- Upright side of a mesh hatch in a guard wall. Heights run from the hatch's lower edge.
- Hatch: 936 high and 672 wide, between posts 680 apart, so there is a 4 mm gap each side, filled by spacers.
- Cross rails: 20 mm square, 632 long, centred at 10 and 926 mm.
- Posts: M6 threads at 120 and 650 mm, facing the stile. The posts are welded and may be a millimetre out.
- Screws: flanged heads, 13.6 mm across, put in from the hatch's side of the joint.
- Load: 500 N pushing at the middle of the top rail.
- Damp hall. 80 a year; cost matters more than looks.

Square tube to match the cross rails, 20 x 20 x 1.5 mm, is sawn to 936 mm and welded into a frame. Mild steel with a powder coat costs less than stainless; the price is rust where the coat gets chipped.

The screws run sideways through the tube. Clamping both walls would crush it, so the inner wall has a 15 mm hole that lets the 13.6 mm head pass, and the head bears on the wall next to the post. That wall's hole is 9 mm, which gives an M6 screw 1.5 mm of float each way for posts that stand a little out.

Half the push, 250 N, acts at the top, about 280 mm above the upper screw, and makes some 70 N m there. The holes lie in the side walls, near the neutral axis, and leave a section modulus of about 550 mm³, with the tube's rounded corners taken off. The stress is about 127 MPa, a little over half of S235's yield.

The model, in build123d:

```python
"""Hatch stile. z = 0 is the middle of the lower cross rail, 10 mm above the hatch's lower edge; +x faces the post."""

import math
from functools import cache
from build123d import *

UP = Location()
RIGHT = Plane.YZ.location
CUT = Mode.SUBTRACT


def on_face(frame, height, points):
    return [frame * Pos(x, y, height) for x, y in points]


OPENING_HEIGHT = 1860
PANEL_GAP = 4
PANEL_TUBE = 20
PANEL_HEIGHT = OPENING_HEIGHT - 2 * PANEL_GAP
PANEL_HOLE = 9
PANEL_ACCESS = 15
PANEL_FIXINGS = (-640, 110, 640)  # heights from z = 0; the first is for a full-height panel, and the hatch leaves it out
HATCH_HEIGHT = (PANEL_HEIGHT + PANEL_TUBE) / 2
PANEL_WALL = 1.5


def outline(points):
    """A face with corners (x, y), or (x, y, radius) where they are rounded."""
    spots, marks = [Vector(*p[:2]) for p in points], []
    for k, (point, here) in enumerate(zip(points, spots)):
        if len(point) == 2:
            marks.append((here, here, None))
            continue
        back, ahead = (spots[k - 1] - here).normalized(), (spots[(k + 1) % len(spots)] - here).normalized()
        half = math.radians(back.get_angle(ahead)) / 2
        reach, crown = point[2] / math.tan(half), point[2] / math.sin(half) - point[2]
        marks.append((here + back * reach, here + ahead * reach, here + (back + ahead).normalized() * crown))
    edges = []
    for (start, end, crown), following in zip(marks, marks[1:] + marks[:1]):
        if crown is not None:
            edges.append(Edge.make_three_point_arc(start, crown, end))
        if (following[0] - end).length > 1e-6:
            edges.append(Edge.make_line(end, following[0]))
    return Face(Wire(edges))


def rectangle(x0, x1, y0, y1, *radius):
    return [(x0, y0, *radius), (x1, y0, *radius), (x1, y1, *radius), (x0, y1, *radius)]


def centred(width, height, *radius):
    return rectangle(-width / 2, width / 2, -height / 2, height / 2, *radius)


def inset(points, wall):
    """The outline of a hollow, for corners that run counter-clockwise."""
    spots, out = [Vector(*p[:2]) for p in points], []
    for k, (point, here) in enumerate(zip(points, spots)):
        a, b = (here - spots[k - 1]).normalized(), (spots[(k + 1) % len(spots)] - here).normalized()
        shift = Vector(-a.Y - b.Y, a.X + b.X) * (wall / (1 + a.dot(b)))
        out.append((here.X + shift.X, here.Y + shift.Y, *(max(r - math.copysign(1, a.cross(b).Z) * wall, 1) for r in point[2:])))
    return out


def slab(points, z0, z1, at=UP, mode=Mode.ADD, draft=0, edge=0):
    """An outline extruded from z0 to z1; it narrows toward z1 by the draft, and its edge there is rounded."""
    start = Pos(0, 0, z0) * outline(points)
    if draft:
        end = Pos(0, 0, z1) * outline(inset(points, abs(z1 - z0) * math.tan(math.radians(draft))))
        solid = Solid.make_loft([start.outer_wire(), end.outer_wire()], ruled=True)
    else:
        solid = Solid.extrude(start, (0, 0, z1 - z0))
    if edge:
        solid = solid.fillet(edge, [e for e in solid.edges() if abs(e.center().Z - z1) < 1e-3])
    add([place * solid for place in several(at)], mode=mode)


def several(at):
    return at if isinstance(at, list) else [at]


def rod(diameter, z0, z1, at=UP, mode=Mode.ADD):
    with Locations(*several(at)), Locations((0, 0, (z0 + z1) / 2)):
        Cylinder(diameter / 2, abs(z1 - z0), mode=mode)


def hole(diameter, z0, z1, at=UP):
    rod(diameter, z0, z1, at, CUT)


def box_tube(width, height, wall, z0, z1):
    slab(centred(width, height, 1.5 * wall), z0, z1)
    slab(centred(width - 2 * wall, height - 2 * wall, 0.5 * wall), z0, z1, mode=CUT)


def stile(z0):
    box_tube(PANEL_TUBE, PANEL_TUBE, PANEL_WALL, z0, PANEL_HEIGHT / 2)
    places = on_face(RIGHT, 0, [(0, z) for z in PANEL_FIXINGS if z > z0])
    hole(PANEL_HOLE, 0, PANEL_TUBE / 2, places)
    hole(PANEL_ACCESS, -PANEL_TUBE / 2, 0, places)  # the head passes through, and bears on the far wall


@cache
def make_hatch_stile():
    with BuildPart() as part:
        stile(PANEL_HEIGHT / 2 - HATCH_HEIGHT)
    return part.part


result = make_hatch_stile()
```
